The flat back of a stainless vacuum chamber, 425 × 355 mm and 3 mm thick, needs two upright ribs, 80 mm either side of its middle, 2,000 a year for 1,000 drying ovens. Each holds a strip of plate about 150 mm wide and 349 mm high against 0.1 N/mm², with a factor of 1.5 on yield, at wall temperatures up to 120 °C. Ribs 30 mm wide stand 40 mm out from roof and floor in the same two planes, end flush with the back's outer face and are to be tied in; a 24 mm wide chamber leg is welded to the rear of each rib over its lowest 88 mm and carries 160 N, a 10 mm clip pillar stands on it 25.5 mm above mid-height, and a 50 mm insulating blanket surrounds it.

Taken as a simple beam, each rib bears 0.1 × 150 × 349² / 8 = 228 N·m. A 30 × 40 × 3 mm channel has a section modulus of about 2,100 mm³ at its free edges, so it sees some 110 MPa. On a cold yield of 205 MPa that is a factor of 1.9. At 120 °C the yield falls to about 160 MPa and leaves 1.45, just short of the target for the bare channel. But the back plate is welded to its edges, and a strip of it only 30 mm wide makes a 30 × 43 mm box with a modulus of (30 × 43³ − 24 × 37³) / (6 × 43) = 4,530 mm³. The stress falls to 50 MPa and the factor at 120 °C is 3.2, so the target is met.

The channel's open side faces the plate, so the two close into a box. Its flat web faces the rear, wide enough for the 24 mm leg, and stays within the blanket.

The length is 435 mm: the plate's 355 mm and 40 mm more at each end. The rib thus laps the full ends of the roof and floor ribs, and welding them together makes a three-sided frame in each plane, open at the chamber's mouth.

It is 304, like the chamber, so it welds to it and grows with it when hot. Channel with flanges deeper than its web is not a stock size, so it is bent to order from 3 mm sheet. With an inside radius of 3 mm the web falls away 0.8 mm under the edges of the chamber leg, which the weld fills.

The part in CadQuery (millimetres):

```python
"""Back stiffener, drawn lying along x: the web is at z = 0, and the open side at z = 40 goes against the plate."""

import cadquery as cq

CHANNEL_T = 3  # wall of the channel
ROOM_H = 349
WALL = 3
SHELL_H = ROOM_H + 2 * WALL
RIB_W = 30
RIB_H = 40
BACK_RIB_L = SHELL_H + 2 * RIB_H
w = RIB_W
h = RIB_H
length = BACK_RIB_L

result = (
    cq.Workplane("XY")
    .box(length, w, h, centered=(True, True, False))
    .cut(
        cq.Workplane("XY", origin=(0, 0, CHANNEL_T))
        .box(length, w - 2 * CHANNEL_T, h, centered=(True, True, False))
    )
)
```
